An industrial robot stands on a pedestal, and this part is the pedestal's core. It joins a floor plate to a top plate 891 mm above it; both plates have a 420 mm hole on the axis that must stay open. Eight upright gussets, 45° apart, are welded to its outside, and four of them stand under the robot's feet, centred 458 mm from the axis. Cables up to 26 mm thick climb between the core and a skin of 523 mm inner radius. An emergency stop tilts the top with 49 kN·m and twists it with 9 kN·m, and about 1.4 t rests on it. The arm reaches 3.9 m, so any lean shows at the tool. We need 1,000 a year, for indoor use.

Stiffness decides here, not strength. A length of welded S355 pipe, 700 across with a 10 mm wall, has a section modulus of 3.69 million mm³, so 49 kN·m makes only 13 MPa. Over 891 mm it leans by 0.00016 rad, which is 0.6 mm at 3.9 m. A 500 mm pipe with the same wall would lean almost three times as far.

A larger pipe would be stiffer still, but would crowd the cables. At 700 there are 173 mm left between pipe and skin, enough for the cables and for gussets that reach out under the feet. The 680 bore leaves the plates' holes open.

Stock pipe comes 711 across, not 700, so this one is rolled from 10 mm plate and welded along its seam. Both ends are sawn square to sit flat on the plates for welding. The pipe has no holes or cut-outs, so the section is the same all the way up.

CAD program (FreeCAD, mm):

```python
"""Pedestal tube."""

import FreeCAD as App
import Part
from FreeCAD import Vector

PEDESTAL_H = 960
FLOOR_T = 30
TOP_T = 40
TOP_SKIM = 1
CORE_D, CORE_T, CORE_H = 700, 10, PEDESTAL_H + TOP_SKIM - TOP_T - FLOOR_T

outer = Part.makeCylinder(CORE_D / 2, CORE_H)
bore = Part.makeCylinder(CORE_D / 2 - CORE_T, CORE_H)
tube = outer.cut(bore)

result = tube
Part.show(result)
```
